This housing holds the two mirrors that swing and aim the beam of a laser welding head. Origin on the head's beam axis, 35 mm below the top of its body; x right, y rearward, z up.

- Head body: flat face at y −25, M4 threads at x ±20, z −90 and −42. The beam, up to 16 wide, comes in at z −54 and returns at z −78.
- Galvanometer: Ø20, from above at (0, −58); M3 screws at x ±14; 3 mm dowel at (13.5, −51.5).
- Aiming mirror: Ø20 shank along x at y −58, z −78, kept from sliding. Two M4 × 0.25 screws, worked from behind at x −43, z −42 and −91, rock a lever on it.
- Camera: M12 from above at (−52, −40); its 10 mm probe looks out below.
- M8 lamp at (−44, −68) and M8 socket at (−62, −64), on top.
- Dust-tight, yet open for mounting the mirrors.
- 200 a year.

Both mirrors must keep their places to each other, so one solid block carries them. Bores come from several sides and must agree, which milling does without a casting's pattern and stock. 6061 cuts well and carries heat away.

The block is 110 × 54 × 76 mm. Two pockets from the front leave outer walls of 7 mm and a rear wall of 6. A lid with four M3 screws closes both. One pocket holds the mirrors, the other the lever, the camera's probe and the wiring.

The web between them is 12 mm thick. With the left wall it carries the aiming mirror's shank at two places, and a set screw from below enters the shank's groove there. The fine screws sit in the rear wall, beside the head's body, so the beam is aimed with the lid on. A window of 20 × 44 mm lets the beam in and out.

The part in build123d (millimetres):

```python
"""Galvo box."""

import math
from build123d import *

PRESS = 0.03
PITCH = {3: 0.5, 4: 0.7, 5: 0.8, 6: 1, 8: 1.25, 10: 1.5, 12: 1.75, 16: 2}
TAP_DRILL = {3: 2.5, 4: 3.3, 5: 4.2, 6: 5, 8: 6.8, 10: 8.5, 12: 10.2, 16: 14}
CLEAR = {3: 3.4, 4: 4.5, 5: 5.5, 6: 6.6, 8: 9, 10: 11, 12: 13.5, 16: 18}
TOP, SIDE, FRONT = Plane.XY, Plane.YZ, Plane.XZ  # heights on them run along +z, +x and forward (-y)
CUT = Mode.SUBTRACT
MIDDLE = ((0, 0),)


def grid_of(us, vs):
    return [(u, v) for u in us for v in vs]


GALVO_X, GALVO_Y, GALVO_Z, GALVO_AT, GALVO_SCREWS = (-77, 33), (-79, -25), (-104, -28), (0, -58), [(-14, 0), (14, 0)]
FOLD_AT = (GALVO_AT[1], -78)
FOLD_LOCK = -32
MIRROR_SEAT = 20
LAMP_AT = (-44, -68)
GALVO_PIN = (13.5, 6.5)
LEVER_X = -43
LEVER_ARMS = (36, -13)
ADJUSTERS = [(LEVER_X, FOLD_AT[1] + arm) for arm in LEVER_ARMS]
GALVO_BOX_SCREWS, GALVO_LID_SCREWS, CAMERA_AT, SOCKET_AT = grid_of((-20, 20), (-90, -42)), grid_of((-73, 29), (-100, -32)), (-52, -40), (-62, -64)


def outline(points):
    """A face inside the corners (u, v) or (u, v, radius)."""
    at, arcs = [Vector(p[0], p[1]) for p in points], []
    for k, p in enumerate(points):
        back, on = (at[k - 1] - at[k]).normalized(), (at[(k + 1) % len(at)] - at[k]).normalized()
        r, half = p[2] if len(p) > 2 else 0, math.radians(back.get_angle(on)) / 2
        arcs.append((at[k] + back * (r / math.tan(half)), at[k] + (back + on).normalized() * (r / math.sin(half) - r), at[k] + on * (r / math.tan(half))) if r else (at[k],))
    return joined(arcs)


def joined(arcs):
    """The face inside a chain of corners and three-point arcs."""
    edges = []
    for arc, following in zip(arcs, arcs[1:] + arcs[:1]):
        if len(arc) == 3:
            edges.append(Edge.make_three_point_arc(*arc))
        if (arc[-1] - following[0]).length > 1e-6:
            edges.append(Edge.make_line(arc[-1], following[0]))
    face = Face(Wire(edges))
    return face if face.normal_at().Z > 0 else joined([arc[::-1] for arc in arcs[::-1]])


def rect(u0, u1, v0, v1, r=0):
    return outline([(u0, v0, r), (u1, v0, r), (u1, v1, r), (u0, v1, r)])


def slab(plane, sketch, start, end, mode=Mode.ADD):
    """Extrudes one sketch, or several, between two heights on a plane."""
    faces = [plane.offset(start) * face for face in (sketch if isinstance(sketch, list) else [sketch])]
    extrude(Sketch(faces), amount=abs(end - start), dir=plane.z_dir * (end - start), mode=mode)


def block(xs, ys, zs, r=0, mode=Mode.ADD):
    slab(TOP, rect(*xs, *ys, r), *zs, mode)


def rod(plane, d, start, end, at=MIDDLE, mode=Mode.ADD):
    with Locations(plane.offset((start + end) / 2)), Locations(*at):
        Cylinder(d / 2, abs(end - start), mode=mode)


def bore(plane, d, start, end, at=MIDDLE):
    rod(plane, d, start, end, at, CUT)


def tap(plane, m, mouth, end, at=MIDDLE):
    """Blind threads, drilled three pitches deeper."""
    bore(plane, m, mouth, end, at)
    bore(plane, TAP_DRILL[m], mouth, end + math.copysign(3 * PITCH[m], end - mouth), at)


def moved(points, centre):
    return [(u + centre[0], v + centre[1]) for u, v in points]


BEAM_WINDOW = rect(-10, 10, -88, -44, 6.5)
GALVO_ROOMS = [rect(-26, 26, -97, -35, 6.5), rect(-70, -38, -97, -35, 6.5)]

front, rear = -GALVO_Y[0], -GALVO_Y[1]
with BuildPart() as box:
    block(GALVO_X, GALVO_Y, GALVO_Z)
    slab(FRONT, GALVO_ROOMS, rear + 6, front, CUT)
    slab(FRONT, BEAM_WINDOW, rear, rear + 6, CUT)  # the beam comes in and goes back
    bore(FRONT, CLEAR[4], rear, rear + 6, GALVO_BOX_SCREWS)
    tap(FRONT, 3, front, front - 7, GALVO_LID_SCREWS)
    bore(SIDE, MIRROR_SEAT, GALVO_X[0], -26, [FOLD_AT])
    bore(TOP, 4, GALVO_Z[0], FOLD_AT[1], [(FOLD_LOCK, FOLD_AT[0])])
    bore(FRONT, 4, rear, rear + 6, ADJUSTERS)
    bore(TOP, 3 - PRESS, GALVO_Z[1], -36, moved([GALVO_PIN], GALVO_AT))
    bore(TOP, MIRROR_SEAT, GALVO_Z[1], -36, [GALVO_AT])
    bore(TOP, 3, GALVO_Z[1], -36, moved(GALVO_SCREWS, GALVO_AT))
    bore(TOP, 12, GALVO_Z[1], -36, [CAMERA_AT])
    bore(TOP, 10, GALVO_Z[0], -96, [CAMERA_AT])
    bore(TOP, 8, GALVO_Z[1], -36, [SOCKET_AT, LAMP_AT])

result = box.part
```
